A robot joint's brake catches a flat steel star on the motor shaft. The star must slip at about 2.2 N m, so that a sudden stop spares the gear. Your part is the lower friction face and turns with the shaft.

Datum: the top of the shaft's ball bearing. The shaft is 24.95 mm across. The bearing's inner ring is 28.8 mm across, and nothing may touch the seal outside it. A fixed retaining plate with a 34.6 mm hole rises to 1.5 mm, and its screw heads, from radius 19 mm outward, to 3.2 mm. The star's underside lies at 5.5 mm and its bore is 25.2 mm. Above it a keyed steel shim, 35 mm across, is pressed down by a spring with 430 N. The steel is phosphated and oiled, friction about 0.17. The number needed is 9,000 a year.

The star slips on two faces, so the torque is 2 × 0.17 × 430 N × 15 mm = 2.2 N m. That needs a friction face from the star's bore out to 35 mm, the same as the shim above. Phosphor bronze runs well against oiled steel, and at 430 N over 463 mm² the pressure is only 0.9 MPa.

The part is turned as a flanged sleeve, 5.5 mm high. The sleeve is 27.6 mm across, so it stands on the bearing's inner ring and stays clear of the seal. The flange is 2 mm thick and begins 3.5 mm up, 2 mm above the fixed plate.

The 25 mm bore leaves a thin bond line on the shaft. Half the slip torque, 1.1 N m, puts about 0.2 MPa on the glue, so no key is needed. The spring's force passes straight down into the bearing ring.

CAD program (build123d, mm):

```python
"""Large brake collar. The top of the shaft's ball bearing, on which it stands, is z = 21.2."""

from math import radians, sin, tan
from types import SimpleNamespace
from build123d import *

MODULE_SIZES = dict(
    name=("Large", "Small"),
    radius=(58, 37.5),
    port=(70.5, 47.35),  # axis to the port's face
    seam=(65.2, 47.3),  # port's axis to the output face
    rim=(3, 2.5),  # bright ring of the output flange
    crotch=(0.4, 1.2),  # rise of the blend where port and barrel meet
    slope_z=(37.5, 25),  # the cap's sloping seat, on the axis
    # Cap: z, rear and front of its round sections
    cap_rows=(((8, -58.5, 58.5), (19, -58.3, 58.3), (30, -58, 58.1), (46, -57.2, 57.7), (56, -55.4, 57.3), (63, -51, 56.8), (66.5, -46.5, 55.8), (68.6, -42, 54)),
              ((4, -37.9, 38), (22, -37.4, 37.6), (38, -36.6, 37.1), (47, -35, 36), (52, -32.3, 33.8), (54.4, -29.2, 31.3), (55.5, -26, 28.6))),
    cap_angles=((45, 135, 225, 315), (60, 180, 300)),
    cap_screw_r=(49, 29.5),
    screw=(4, 3),  # seam and gear screws
    screws=(12, 8),
    seam_r=(51, 31.5),
    # The inside of a module
    seam_screw=(10, 8),
    seam_thread=(9.2, 6.5),
    pilot_r=(46, 27.5),
    keyhole=(8.6, 6.8),
    twist=(9, 12),  # from the keyhole's eye to the screw's place
    rib=(7.6, 6.5),
    gear_r=(55, 35),  # hat-type strain wave units of size 25 and 14
    gear_screw_r=(51, 32),
    gear_screw=(30, 22),
    gear_seat=(-24, -17.5),
    brim=(3, 2.4),
    race=(20.5, 14.1),
    race_r=(43.5, 26),
    roller=(4, 2.5),
    pitch_r=(31.8, 18),
    spline_r=(42.5, 25),
    spline_z=(-59, -42),
    spline_screw_r=(38, 22),
    spline_screw=(14, 12),
    spline_grip=(7.5, 7),
    cam_bore=(26, 18),
    cam_length=(18, 12),
    brim_seal=(90, 54),  # bores of the O-rings that shut the grease in
    spline_seal=(66, 37.5),
    bulkhead=(4, 3.2),
    seal=((28, 40, 7), (20, 28, 4)),
    stator_r=(42.5, 25),
    air_r=(27, 17.5),
    stator_z=(-13.5, -9.5),
    stack=(20, 14),
    winding=(5.5, 4),
    rotor_bore=(30, 22),
    shaft_bore=(20, 13.5),
    bearing=((25, 37, 7), (17, 26, 5)),
    preload=((0.4, 3, 40), (0.25, 2.6, 23)),  # wave washer under the floating bearing: strip, free height, N as fitted
    tube=((18, 12), (12, 8)),
    tube_foot=(16, 10),
    tube_bearing=((15, 21, 4), (10, 15, 4)),
    tube_nut=(19, 13),
    deck=(16, 11.5),  # seat of the end plate
    plate=(5, 4),
    plate_r=(53.3, 33.3),
    plate_screw_r=(49.5, 30.3),
    plate_angles=((15, 105, 165, 195, 255, 345), (22.5, 112.5, 247.5, 337.5)),
    pin_r=(36, 23),
    ring_r=(17, 12.5),
    disc_r=(23, 16.5),
    board_r=(53, 33.3),
    plugs=({"port power": (32, -25), "tube power": (-33, -4), "motor": (0, 31), "port bus": (22.5, -13), "tube bus": (-28, -19), "wrist power": (26, -1)},
           {"port power": (23.5, -13.5), "tube power": (-21, -6), "motor": (0, 20.5), "port bus": (10, -6.5), "tube bus": (-22, -14.2)}),
    cap_standoff=(13, 8),
    window=((-10, 38, 16), (-6.5, 24, 15)),  # cable way from the port: bottom, top, width
    align_screw=(16, 12),
    band_bore=(110, 70),  # free; it is stretched by 4%
    clutch_flats=(23.4, 16.2),  # across the shaft's flats
    clutch_strip=(0.8, 0.4),
    clutch_squeeze=(0.5, 0.4),
    clutch_force=(430, 90),
    rated=(108, 11),  # N m: the gear's limit for the mean torque
    peak=(150, 28),
)
CAP_SLOPE = 22
SEAM_GAP = 3.6  # under the band, for the spanner
GLUE = 0.025  # bond line
BOARD = 1.6
BOARD_STANDOFF = 22
BEARING_PROUD = 0.2  # the upper bearing, over the end plate: its retainer clamps it against the wave generator's thrust of 120 N either way
PRELOAD_ROOM = 1.5
ENCODER_SHIM = 0.5  # chosen from 0.2 to 0.8, to set the ring 0.5 under its reader
ENCODER_RING = (1.4, 3.2)  # under the board, thick
DISC_HUB = (3, 4, 0.6)  # wall, length, lip on the shaft's end
DISC_SCREW = 2.5  # from the shaft's end
GRIP_INSET = 6.3  # from the board's edge
STAR_Z = 5.7
STAR = 1.5
SHIM = 1  # keyed on the shaft's two flats, so that both faces of the star slip and all above it turns with the shaft
CLUTCH_SPRING = 1.5
CLUTCH_WASHER = 1  # backs the spring against the circlip; chosen from 0.8 to 1.2, to set the slip torque


class Module(SimpleNamespace):
    """One size of joint module, with the heights that follow from its table."""

    __hash__ = object.__hash__

    def __init__(self, column):
        super().__init__(**{key: pair[column] for key, pair in MODULE_SIZES.items()})
        self.end = -self.seam + self.rim + SEAM_GAP
        self.floor = self.gear_seat + self.bulkhead
        self.race_z = self.gear_seat - self.brim - self.race
        self.gear_thread = self.gear_screw - self.brim - self.race + 1.2
        self.plate_top = self.deck + self.plate
        self.bearing_z = self.plate_top + BEARING_PROUD - self.bearing[2]
        self.retainer_screw_r = self.bearing[1] / 2 + 3.5
        self.star_z = self.plate_top + STAR_Z
        self.flats_z = self.star_z + STAR - 0.4
        self.clip_z = self.star_z + STAR + SHIM + CLUTCH_SPRING + CLUTCH_WASHER
        self.clip = (1.2, 23.9) if self.bearing[0] == 25 else (1, 16.2)  # DIN 471: thickness, groove
        self.clutch_r = self.bearing[0] / 2 + (5 if self.bearing[0] == 25 else 3.5)
        self.board_z = self.plate_top + BOARD_STANDOFF
        self.tube_top = self.board_z - ENCODER_RING[0]
        self.ring_z = self.tube_top - ENCODER_RING[1]
        self.tube_bearing_z = self.ring_z - ENCODER_SHIM - self.tube_bearing[2]
        self.shaft_top = self.ring_z - 2 * DISC_HUB[2]
        self.disc_screw = (180, self.bearing[0] / 2 - GLUE + DISC_HUB[0], self.shaft_top - DISC_SCREW)
        self.grip_x = {"tube": 0, "port": self.board_r - GRIP_INSET}
        self.boss_z = self.board_z + BOARD + self.cap_standoff
        self.ring_reader = (0, 2.5 - self.ring_r)
        self.disc_reader = (1.5 - self.disc_r, 0)
        self.lead_r = self.stator_r - 4
        self.tube_z = self.spline_z - self.bearing[2] - PRELOAD_ROOM
        self.port_place = Plane((self.port, 0, 0), x_dir=(0, 0, 1), z_dir=(1, 0, 0)).location
        self.slope = Pos(0, 0, self.slope_z) * Rot(0, -CAP_SLOPE, 0)


LARGE = Module(0)


def corners(points):
    """Start, middle and end of each corner. A third value cuts it: a chamfer if positive, a radius if negative."""
    found = []
    for before, here, after in zip([points[-1], *points[:-1]], points, [*points[1:], points[0]]):
        at, size = Vector(*here[:2]), here[2] if len(here) > 2 else 0
        back, on = (Vector(*before[:2]) - at).normalized(), (Vector(*after[:2]) - at).normalized()
        half = radians(back.get_angle(on)) / 2
        leg = size if size >= 0 else -size / tan(half)
        found.append((at + back * leg, at + (back + on).normalized() * (size - size / sin(half)) if size < 0 else None, at + on * leg))
    return found


def outline(points, plane=Plane.XY):
    turns = corners(list(points))
    with BuildSketch(plane) as sketch:
        with BuildLine():
            for (start, middle, end), following in zip(turns, turns[1:] + turns[:1]):
                if middle is not None:
                    ThreePointArc(start, middle, end)
                elif start != end:
                    Line(start, end)
                if end != following[0]:
                    Line(end, following[0])
        make_face()
    return sketch.sketch


def section(points):
    """Half section of a round piece, as (radius, z)."""
    return outline(points, Plane.XZ)


def brake_collar_profile(size):
    bore, low = size.bearing[0] / 2, size.bearing_z + size.bearing[2]
    return [(bore, low, 0.3), (bore + 1.3, low), (bore + 1.3, size.star_z - 2), (size.clutch_r, size.star_z - 2), (size.clutch_r, size.star_z), (bore, size.star_z)]


points = brake_collar_profile(LARGE)

with BuildPart() as piece:
    revolve(section(points), Axis.Z)

result = piece.part
```
